This frame ties fingers, drive and wrist together inside a prosthetic hand's palm. Datums are its palm-side face, the palm's floor and the centre line (minus toward the index finger).
Finger mounts 5 mm wide stand at -24, -6, 12 and 30 mm, each with two M2.5 screws 7.5 mm apart, the upper at 91.7, 88.2, 85.7 and 82.2 mm. The drive bracket's screws are at -2.5 and 9.8, 18.2 mm up; the bearing plate's at -0.2 and 6.8, 77.7 and 83.3 mm up. Between these two the drive pushes with 380 N.
A gear 9.7 to 12.7 mm up reaches 3.5 mm behind the face, which it passes between -3.5 and 13.5 mm. A 10.4 × 30.4 × 50 mm battery, which may swell by a tenth, lies behind, its middle at -0.5 mm, from 24.2 mm up, where the shell leaves 13.4 mm. Two M3 wrist screws enter from below at ±13.5, 3.5 mm behind the face. The knuckle cover's hoop sits 7 mm behind the face on two M2 screws from behind, at ±18.2 mm and 77.7 mm up. Two slots in the palm's shell, 2.8 mm wide and 60.4 mm apart from floor to floor, steady the frame's edges from 49.4 to 60.7 mm up. We need 300 yearly.

Everything the drive pushes against comes back through this plate, while the battery wants the same depth. I mill it from 7075-T6, because the thinned places leave 6061 too little margin.

The web is 2.5 mm, enough to sink the heads of the bracket's and the mounts' screws from behind. With 0.3 mm of tape and a swollen pack it would need 14.2 mm of the 13.4 mm there, so a bay 1.3 mm deep takes the pack in. That leaves 1.2 mm of web, and 0.8 mm where the bay runs under the edges of the bracket's seat and two finger seats. Rails 7 mm deep on both sides of the pack give back stiffness.

The rails run down into two legs, also 7 mm deep, so an M3 thread has 2 mm of metal in front and behind. Between the legs a window lets the gear through. Shallow seats, 0.4 mm deep, locate bracket and plate in height, where the drive pushes, and the mounts across. The other way the sunk heads set bracket and mounts, and the plate follows the bracket on the drive's guide rod. So the mounts' screws also take the drive's pull on the fingers: up to 310 N, after the guide's friction, on two M2.5 screws of 3.39 mm² each, or 46 MPa in shear. The pull runs 17.4 mm in front of the seat and tips the mount on its foot, 12 mm below the upper screw. That adds at most 310 × 17.4 / 12 = 450 N there, or 133 MPa in tension. Together it makes some 155 MPa, which they bear easily: screws of class 8.8 yield at 640 MPa. The top is stepped to follow the knuckles.

CAD program (CadQuery, mm):

```python
"""Chassis, in the hand's frame: +x out of the palm, with the palm-side face at x = -8; z up from the wrist, with the palm's floor at z = 5.3; y = 0 on the centre line."""

from math import radians, tan
import cadquery as cq

WRIST_SCREWS = [(-11.5, -13.5), (-11.5, 13.5), (17.5, 0)]  # two into the chassis, one into the shell
FLOOR_Z = 5.3
GUIDE_Y, GUIDE_Z = 30, 55  # slots that steady the chassis
RING_SCREWS = [(-18.2, 83), (18.2, 83)]
FINGER_PITCH = 18
FINGER_Y = [3 + (k - 1.5) * FINGER_PITCH for k in range(4)]
KNUCKLE_Z = (103.5, 100, 97.5, 94)
LUG_T = 5
MOUNT_SCREWS = (-6.5, -14)
MOUNT_TOP = -3
CHASSIS_X, WEB_T, RAIL_T, KEY_DEPTH = -8, 2.5, 7, 0.4
RAIL_Y, CHASSIS_Y, GEAR_WINDOW = (16.3, 18.7), 33.4, (14.2, 0.7)  # the window's half width, and its room above and below the teeth
LEG_THREAD = 6.8
RING_THREAD = 4.8
GEAR_Z = 18
GEAR_W = 3
BRACKET_Z, BRACKET_Y, BRACKET_SCREWS = (20, 29), (-5, 12.4), [(-2.5, 23.5), (9.8, 23.5)]
PLATE_Z, PLATE_T, PLATE_Y, PLATE_SCREWS_Y, PLATE_ROWS = 80.8, 10, (-2.6, 9.2), (-0.2, 6.8), 5.6
BATTERY, BATTERY_Y, BATTERY_Z, BAY_DEPTH, BAY_PLAY = (10.4, 30.4, 50), -0.5, 29.5, 1.3, (0.3, 0.8)  # the bay's play at its sides and ends
PAD_TAB = (5, 8)
PAD_TAB_Y = -10
BACK_X = CHASSIS_X - WEB_T


def outline(corners):
    """A polygon of (x, y) or (x, y, corner radius)."""
    points = [c[:2] for c in corners]
    sketch = cq.Sketch().polygon(points + points[:1])
    for corner in corners:
        if len(corner) > 2:
            nearest = cq.selectors.NearestToPointSelector((*corner[:2], 0))
            sketch = sketch.reset().vertices(nearest).fillet(corner[2])
    return sketch.reset()


def at_x(x):
    """The view from the palm at this x (y to the right, z up); an extrusion from it runs toward +x."""
    return cq.Workplane("YZ", origin=(x, 0, 0))


def from_back(x):
    """The view from the back at this x, in (z, y); holes from it run toward +x."""
    return cq.Workplane("ZY", origin=(x, 0, 0))


def from_below(z):
    """The view from below at this z, in (y, x); holes from it run upward."""
    return cq.Workplane("YX", origin=(0, 0, z))


def swapped(points):
    return [(b, a) for a, b in points]


def sunk_sizes(d):
    """Countersink and drill for an ISO 10642 screw."""
    return round(2.24 * d + 0.1, 2), {2: 2.4, 2.5: 2.9, 3: 3.4}[d]


PITCHES = {2: 0.4, 2.5: 0.45, 3: 0.5, 4: 0.7}


def tapped_hole(d, depth):
    """A blind metric thread downward from z = 0, with its drilled run-out."""
    core, end = (d - PITCHES[d]) / 2, depth + 2 * PITCHES[d]
    return (
        cq.Workplane("XZ")
        .polyline([(0, 0), (d / 2, 0), (d / 2, -depth), (core, -depth), (core, -end), (0, -end - core / tan(radians(59)))])
        .close()
        .revolve(360, (0, 0), (0, 1))
        .val()
    )


def chassis_sketch():
    """Two legs with the gear's window between them, the wings that stand in the shell's guides, and a step under each finger."""
    steps = []
    for k in (3, 2, 1):
        y = FINGER_Y[k] - FINGER_PITCH / 2 - 1
        steps += [(y, KNUCKLE_Z[k] + MOUNT_TOP, 1.6), (y, KNUCKLE_Z[k - 1] + MOUNT_TOP, 0.5)]
    half, low, high = GEAR_WINDOW[0], GEAR_Z - GEAR_W - GEAR_WINDOW[1], GEAR_Z + GEAR_WINDOW[1]
    flank = [(half, high, 1.6), (half, low, 1.6), (10, low, 1), (10, FLOOR_Z), (17, FLOOR_Z), (17, 9, 3), (19.3, 13, 3), (19.3, 42, 6),
             (GUIDE_Y - 3.5, GUIDE_Z - 4, 3), (GUIDE_Y - 3.5, GUIDE_Z, 1.6), (GUIDE_Y, GUIDE_Z, 0.8)]
    right = [(GUIDE_Y, 75, 2), (CHASSIS_Y, 78.5, 2), (CHASSIS_Y, KNUCKLE_Z[3] + MOUNT_TOP, 0.5)]
    left = [(-GUIDE_Y, KNUCKLE_Z[0] + MOUNT_TOP, 2)]
    return outline(flank + right + steps + left + [(-y, *rest) for y, *rest in flank[::-1]])


def rail_sketch(way):
    """A leg and the rail above it, with a ledge for the battery and a head for the cover's hoop."""
    y, z = RING_SCREWS[1]
    corners = [(8, FLOOR_Z - 2), (17, FLOOR_Z - 2), (17, 10, 3), (RAIL_Y[1], 13, 3), (RAIL_Y[1], z - 7, 3), (y + 2.5, z - 3, 2), (y + 2.5, z + 2.8, 1.5),
               (RAIL_Y[0], z + 2.8, 1.5), (RAIL_Y[0], BATTERY_Z - 1.5, 1.6), (13.5, BATTERY_Z - 1.5, 0.5), (13.5, GEAR_Z - 1), (8, GEAR_Z - 1)]
    return outline([(way * y, *rest) for y, *rest in corners])


def key_sketches():
    """Shallow seats that locate the bracket, the bearing plate and the four mounts."""
    boxes = [(sum(ys) / 2, sum(zs) / 2, ys[1] - ys[0] + 3.4, zs[1] - zs[0] + 0.1) for ys, zs in ((BRACKET_Y, BRACKET_Z), (PLATE_Y, (PLATE_Z, PLATE_Z + PLATE_T)))]
    boxes += [(y, z - 9.5, LUG_T + 0.1, 22) for y, z in zip(FINGER_Y, KNUCKLE_Z)]
    return [outline([(y + i * w / 2, z + j * h / 2, 1.6) for i, j in ((-1, -1), (1, -1), (1, 1), (-1, 1))]) for y, z, w, h in boxes]


def bay_sketch():
    """The battery's bay in the back of the web, with a way for the tab of its tape."""
    y0, y1, t0, t1 = (y + way * (w / 2 + BAY_PLAY[0]) for y, w in ((BATTERY_Y, BATTERY[1]), (PAD_TAB_Y, PAD_TAB[0])) for way in (-1, 1))
    low, high, end = BATTERY_Z - BAY_PLAY[1], BATTERY_Z + BATTERY[2] + BAY_PLAY[1], BATTERY_Z - PAD_TAB[1] - BAY_PLAY[1]
    return outline([(y0, low, 1.6), (t0, low, 0.5), (t0, end, 1.6), (t1, end, 1.6), (t1, low, 0.5), (y1, low, 1.6), (y1, high, 1.6), (y0, high, 1.6)])


PLATE_SCREWS = [(y, PLATE_Z + (PLATE_T + way * PLATE_ROWS) / 2) for way in (-1, 1) for y in PLATE_SCREWS_Y]
FINGER_SCREWS = [(y, z + down) for y, z in zip(FINGER_Y, KNUCKLE_Z) for down in MOUNT_SCREWS]

profile = chassis_sketch()
rails = at_x(BACK_X).placeSketch(rail_sketch(-1), rail_sketch(1)).extrude(WEB_T - RAIL_T)
chassis = (
    rails
    .intersect(at_x(CHASSIS_X).placeSketch(profile).extrude(-RAIL_T))
    .union(at_x(CHASSIS_X).placeSketch(profile).extrude(-WEB_T))
)
for key in key_sketches():
    chassis = chassis.cut(at_x(CHASSIS_X).placeSketch(key).extrude(-KEY_DEPTH))
chassis = chassis.cut(at_x(BACK_X).placeSketch(bay_sketch()).extrude(BAY_DEPTH))

head, drill = sunk_sizes(2.5)
ring_hole = tapped_hole(2, RING_THREAD)
leg_hole = tapped_hole(3, LEG_THREAD)
chassis = (
    chassis
    .copyWorkplane(from_back(BACK_X))
    .pushPoints(swapped(BRACKET_SCREWS + FINGER_SCREWS))
    .cskHole(drill, head, 90)
    .copyWorkplane(from_back(BACK_X))
    .pushPoints(swapped(PLATE_SCREWS))
    .hole(drill)
    .copyWorkplane(from_back(CHASSIS_X - RAIL_T))
    .pushPoints(swapped(RING_SCREWS))
    .cutEach(lambda loc: ring_hole.moved(loc), True)
    .copyWorkplane(from_below(FLOOR_Z))
    .pushPoints(swapped(WRIST_SCREWS[:2]))
    .cutEach(lambda loc: leg_hole.moved(loc), True)
)

result = chassis
```
